- Removable frame under a robot's brush roller: it holds the roller in and keeps rugs out.
- Datum: floor under the roller's middle. x along the roller, y rearward, z up.
- Roller: 38 mm diameter, x −82.5 to 82.5, axis at z 19. Its rows are notched 3 mm wide at x ±28 for two 1 mm steel wires.
- Hood above: lower edge at z 5.2, but at the front wall cut to a 37° slope, from z 8.3 at y −20.6 to z 9.8 at y −22.6; rear wall's outer face at y 22.6. Two front ledges at x ±54, 12 mm long, front face at y −25, top at z 20.
- Two sliding latches at y 34: plates at z 7.3 to 10.3, slotted at x ±24.5 and ±73.5, finger pads 38 × 12 centred at x ±52, travel 4 mm inward. Springs push them out from the middle with up to 5.4 N.
- Room: x −90.7 to 88.5, y −28 to 45.5.
- It meets 20 mm sills, and may carry the robot's 36 N on them.
- Opened by hand, often. 300,000 a year.

The guard should unhook without tools and slide over sills. It is a 2 mm ABS plate, 3 mm above the floor, moulded over the two steel wires so that they need no fixing of their own.

The mouth is 167 × 34.5 mm and reaches 15.5 mm ahead of the roller's axis and 19 mm behind. Ahead of it the plate rises at 37° to 10.4 mm, so a sill pushes the unit up. The plate lies 0.2 mm under the hood's edge. A heavy load closes that gap and passes into the hood, so the thin plate does not carry 36 N in bending.

Two hooks at the front reach over the ledges by about 0.7 mm. Two stubs behind the hood's rear wall stop the guard from creeping forward off them; they clear as the rear swings down.

At the rear, raised rims guide the latches from below, and four posts take screws and washers that hold them from above. A block in the middle seats both springs.

CAD program (CadQuery, mm):

```python
"""Guard. The origin is on the floor under the robot's middle; the brief's datum lies at x -7.5, y -32 from it."""

import math
import cadquery as cq

WALL = 2
DRAFT = 0.5
SMALL = 2.2  # thread-forming screws
PILOT = {SMALL: 1.75}
BELLY = 10
ROLLER_Y = -32
HOOD_R = 20.3
ROLLER_FROM, ROLLER_TO = -90, 75
ROLLER_MID = (ROLLER_FROM + ROLLER_TO) / 2
WIRE_OFFSET, WIRE_D, WIRE_END, WIRE_BEND = 28, 1, 6, 2
GEARBOX_X, FRAME_END = 81, 95.5
GUARD, GUARD_TOP, GUARD_FRONT, GUARD_REAR = 3, 5, -58.8, 11
GUARD_RAMP_FOOT, GUARD_RAMP, GUARD_RAMP_WALL = -49, 37, 2.4  # its front rises into the belly, so that a sill lifts the frame
MOUTH_FRONT, MOUTH_REAR = -47.5, -13
HOOK_OFFSET, HOOK_Z = 54, 20
LATCH_OFFSET, LATCH_Y, LATCH_TRAVEL, LATCH_SPRING = 52, 2, 4, 18
LATCH_SCREWS = (24.5, 73.5)
SIDES = (1, -1)


def polar(reach, angle, about=(0, 0)):
    return (about[0] + reach * math.cos(math.radians(angle)), about[1] + reach * math.sin(math.radians(angle)))


def spread(height, draft=DRAFT):
    """How far a drafted wall leans over a height."""
    return height * math.tan(math.radians(draft))


HOOD = GUARD_TOP + 0.2
HOOD_REAR = ROLLER_Y + HOOD_R + WALL + 0.3
GUARD_SPRING = (4.6, 0.5, LATCH_SPRING)
SLOPE = math.tan(math.radians(GUARD_RAMP))

LATCH_Z = HOOD + WALL + 0.1  # underside of the latches' bolts
LATCH_BOLT = 3
LATCH_POSTS = [(ROLLER_MID + side * x, LATCH_Y) for side in SIDES for x in LATCH_SCREWS]
POST_TOP = LATCH_Z + LATCH_BOLT + 0.2
WIRES = [ROLLER_MID + side * WIRE_OFFSET for side in SIDES]
WIRE_Z = (GUARD + GUARD_TOP) / 2
WIRE_KNEE = GUARD_RAMP_FOOT + (GUARD + GUARD_RAMP_WALL / 2 - WIRE_Z) / SLOPE
HOOKS = [ROLLER_MID + side * HOOK_OFFSET for side in SIDES]


def make_guard_wire(x):
    """Its front end is bent up into the guard's ramp."""
    knee = (WIRE_KNEE, WIRE_Z)
    start = MOUTH_REAR + WIRE_END
    run = WIRE_BEND * math.tan(math.radians(GUARD_RAMP / 2))
    path = (
        cq.Workplane("YZ", origin=(x, 0, 0))
        .moveTo(start, WIRE_Z)
        .lineTo(WIRE_KNEE + run, WIRE_Z)
        .tangentArcPoint(polar(run, 180 - GUARD_RAMP, knee), relative=False)
        .lineTo(*polar(WIRE_END, 180 - GUARD_RAMP, knee))
        .wire()
    )
    return cq.Workplane("XZ", origin=(x, start, WIRE_Z)).circle(WIRE_D / 2).sweep(path)


def window(grow, z0, z1):
    return (
        cq.Workplane("XY", origin=(0, 0, z0))
        .pushPoints([(ROLLER_MID + side * (LATCH_OFFSET - LATCH_TRAVEL / 2), LATCH_Y) for side in SIDES])
        .rect(38.4 + LATCH_TRAVEL + grow, 12.4 + grow)
        .extrude(z1 - z0)
        .edges("|Z")
        .fillet(2.2)
    )


# side view of the guard's plate and ramp
guard = (
    cq.Workplane("YZ", origin=(-FRAME_END - 1.5, 0, 0))
    .polyline([
        (GUARD_RAMP_FOOT, GUARD),
        (GUARD_REAR - 3, GUARD),
        (GUARD_REAR, GUARD + 0.9),
        (GUARD_REAR, GUARD_TOP),
        (GUARD_RAMP_FOOT + (GUARD + GUARD_RAMP_WALL - GUARD_TOP) / SLOPE, GUARD_TOP),
        (GUARD_FRONT, GUARD + GUARD_RAMP_WALL + (GUARD_RAMP_FOOT - GUARD_FRONT) * SLOPE),
        (GUARD_FRONT, GUARD + (GUARD_RAMP_FOOT - GUARD_FRONT) * SLOPE),
    ])
    .close()
    .extrude(GEARBOX_X - 0.3 + FRAME_END + 1.5)
)

# ribbed patches either side of each latch
marks = [(ROLLER_MID + side * (LATCH_OFFSET + along), LATCH_Y + y) for side in SIDES for along in (-33.5, 29) for y in (-2.2, 0, 2.2)]
guard = guard.cut(cq.Workplane("XY", origin=(0, 0, GUARD)).pushPoints(marks).rect(8, 1.1).extrude(0.4))

guard = guard.union(window(2.8, GUARD_TOP, LATCH_Z - 0.1))
guard = guard.union(
    cq.Workplane("XY", origin=(0, 0, GUARD_TOP))
    .pushPoints(LATCH_POSTS)
    .circle(4.4 / 2)
    .extrude(POST_TOP - GUARD_TOP, taper=DRAFT)
)

# seat of the latches' springs
seat_height = LATCH_Z + 3.5 - GUARD_TOP
lean = spread(seat_height)
spring_slots = (
    cq.Workplane("XY", origin=(ROLLER_MID, LATCH_Y, GUARD_TOP + seat_height))
    .pushPoints([(side * 6.5, 0) for side in SIDES])
    .rect(10 + 2 * lean, GUARD_SPRING[0] + 0.4 + 2 * lean)
    .extrude(-seat_height, taper=DRAFT)
)
seat = (
    cq.Workplane("XY", origin=(ROLLER_MID, LATCH_Y, GUARD_TOP))
    .rect(16, 8.4)
    .extrude(seat_height, taper=DRAFT)
    .cut(spring_slots)
)
guard = guard.union(seat)

hook = [
    (GUARD_FRONT, BELLY + 1),
    (GUARD_FRONT + 1.6, BELLY + 1),
    (GUARD_FRONT + 1.6, HOOK_Z + 0.1),
    (GUARD_FRONT + 2.6, HOOK_Z + 0.1),
    (GUARD_FRONT + 1.4, HOOK_Z + 2.6),
    (GUARD_FRONT + 0.3, HOOK_Z + 2.6),
]
for x in HOOKS:
    guard = guard.union(cq.Workplane("YZ", origin=(x - 5, 0, 0)).polyline(hook).close().extrude(10))
    # holds the hook on its ledge
    guard = guard.union(cq.Workplane("XY", origin=(x, HOOD_REAR + 0.9, GUARD_TOP)).rect(10, 1.6).extrude(2))

mouth = (
    cq.Workplane("XY", origin=((ROLLER_FROM + ROLLER_TO + 2) / 2, (MOUTH_FRONT + MOUTH_REAR) / 2, GUARD))
    .rect(ROLLER_TO + 2 - ROLLER_FROM, MOUTH_REAR - MOUTH_FRONT)
    .extrude(LATCH_Z - GUARD)
    .edges("|Z")
    .fillet(1.5)
)
guard = guard.cut(mouth).cut(window(0, GUARD, LATCH_Z))

# windows under the hooks, widening toward the floor
lean = spread(HOOK_Z - GUARD, 1)
guard = guard.cut(
    cq.Workplane("XY", origin=(0, 0, GUARD))
    .pushPoints([(x, GUARD_FRONT + 2.5) for x in HOOKS])
    .rect(10 + 2 * lean, 1.8 + 2 * lean)
    .extrude(HOOK_Z - GUARD, taper=1)
)

# cored holes for thread-forming screws
guard = guard.cut(
    cq.Workplane("XY", origin=(0, 0, POST_TOP))
    .pushPoints(LATCH_POSTS)
    .circle(PILOT[SMALL] / 2)
    .extrude(GUARD + 1 - POST_TOP, taper=DRAFT)
)

for x in WIRES:
    guard = guard.cut(make_guard_wire(x))

result = guard
```
